At the end of a toy robot's drive, a gear must turn the wheel's axle at about 150 rpm and stand 0.104 N m when the wheel is held and the motor stalls. It meshes at 10.16 mm centres with an eight-tooth pinion of module 0.5, shifted out by 0.4 module, and must reduce by 4:1; the steel axle is 2 mm with a knurl 0.1 mm over and a collar 3 mm across and 0.6 thick, and measured from the collar's inner face the pinion's teeth reach from 3.5 mm inward to 0.65 mm outward, while the housing leaves 3.4 mm inward, 0.8 mm outward and 17.7 mm across. The gear goes on from the axle's plain inner end, runs in grease, and is needed 120,000 times a year.

A 4:1 ratio against eight teeth asks for 32 teeth, a pitch radius of 8 mm. At stall the tooth carries 104 / 8 = 13 N. I use nearly all the width there is, 3.8 mm, which gives 13 / (3.8 × 0.5 × 0.35) = 20 MPa. Acetal carries that, runs well in grease and moulds the fine teeth directly. The roots are fully rounded.

A solid disc 3.8 mm thick would sink and pull the teeth out of round. A ring is therefore cored out between 5.4 and 11.4 mm across, leaving a 1.6 mm web and 1.6 mm of rim under the teeth.

The bore is 1.95 mm, a press fit that the knurl keeps from slipping. The collar lies in a recess 3.2 mm across and 0.6 deep, so it stops the gear without taking width from the teeth. The gate sits in a well 0.5 mm deep, where its stub can't rub on the housing.

CAD program (build123d, mm):

```python
"""Output gear. It goes on over the axle's plain inner end and stops on the collar, which lies in its face.

z = 0 is the gear's inward face and +z points outward; the collar's inner face lies at z = 3.2.
"""

import math
from build123d import *

DRAFT = 1
WALL = 1.6
SHAFT_GRIP = 0.05
PLAY = 0.2
LEAD_IN = 0.3
AXLE_D = 2
AXLE_COLLAR = (3, 0.6)
MODULE = 0.5
PINION_Z = 8
OUTPUT_Z = 32
BACKLASH = 0.07
SHIFT = 0.4
PINION_ADDENDUM = 0.85
DEDENDUM = 1.4
OUTPUT_T, OUTPUT_HUB, OUTPUT_RIM = 3.8, 5.4, 11.4  # the output gear's width, and the diameters of its hub and inside its rim
GATE_SINK = 0.5  # keeps the stub of a gear's gate under its running face
OUTPUT_WELL = (0, 6)


def sin(angle):
    return math.sin(math.radians(angle))


def cos(angle):
    return math.cos(math.radians(angle))


def tan(angle):
    return math.tan(math.radians(angle))


def post(u, v, diameter, base, top, on=Plane.XY, taper=0.0, lead=0.0):
    """A round boss, pin or hole from base to top, narrowing by taper, with a chamfer of lead at its top."""
    length, r = abs(top - base), diameter / 2
    tip = r - length * tan(taper)
    with BuildPart() as round_one:
        with BuildSketch(Plane.XZ):
            Polygon((0, 0), (r, 0), *([(tip, length - lead), (tip - lead, length)] if lead else [(tip, length)]), (0, length), align=None)
        revolve()
    return round_one.part.moved(on.location * Pos(u, v, base) * Rot(180 * (top < base), 0, 0))


def lead_in(u, v, diameter, mouth, inward, on=Plane.XY):
    """The chamfer at a bore's mouth; inward is 1 or -1."""
    return post(u, v, diameter + 2 * LEAD_IN, mouth, mouth + inward * 2 * LEAD_IN, on, 45)


def tip_radius(count):
    return MODULE * (count / 2 + (PINION_ADDENDUM + SHIFT if count == PINION_Z else 1))


def teeth(count):
    """A spur gear of 20 degrees with a tooth on +x and fully rounded roots; pinions are shifted out."""
    shift = SHIFT if count == PINION_Z else 0
    pitch, tip = MODULE * count / 2, tip_radius(count)
    base, root = pitch * cos(20), pitch - MODULE * (DEDENDUM - shift)

    def involute(r):
        return math.sqrt(max((r / base) ** 2 - 1, 0)) - math.acos(min(base / r, 1))

    def flank(r):
        return math.degrees((MODULE * (math.pi / 2 + 2 * shift * tan(20)) - BACKLASH) / 2 / pitch + involute(pitch) - involute(r))

    def at(r, angle):
        return r * cos(angle), r * sin(angle)

    low = max(base, root + MODULE / 2)
    with BuildSketch() as gear:
        with BuildLine():
            for k in range(count):
                here, following = 360 * k / count, 360 * (k + 1) / count
                radii = low, (low + tip) / 2, tip
                ThreePointArc(*(at(r, here - flank(r)) for r in radii))
                Line(at(tip, here - flank(tip)), at(tip, here + flank(tip)))
                ThreePointArc(*(at(r, here + flank(r)) for r in radii))
                ThreePointArc(at(low, here + flank(low)), at(root, (here + following) / 2), at(low, following - flank(low)))
        make_face()
    return gear.sketch


def gate_well(offset, across):
    return post(offset, 0, across, 0, GATE_SINK, taper=10 * DRAFT)


collar_d, collar_t = AXLE_COLLAR
with BuildPart() as gear:
    extrude(teeth(OUTPUT_Z), amount=OUTPUT_T)
    Hole((AXLE_D - SHAFT_GRIP) / 2)
    add([post(0, 0, collar_d + PLAY, OUTPUT_T - collar_t, OUTPUT_T), lead_in(0, 0, AXLE_D - SHAFT_GRIP, OUTPUT_T - collar_t, -1), gate_well(*OUTPUT_WELL)], mode=Mode.SUBTRACT)
    with BuildSketch(Plane.XZ) as hollow:  # cored out between hub and rim
        Polygon((OUTPUT_HUB / 2, OUTPUT_T), (OUTPUT_HUB / 2 + 0.05, WALL), (OUTPUT_RIM / 2 - 0.05, WALL), (OUTPUT_RIM / 2, OUTPUT_T), align=None)
        fillet(hollow.vertices().group_by(Axis.Y)[0], 0.5)
    revolve(mode=Mode.SUBTRACT)

result = gear.part
```
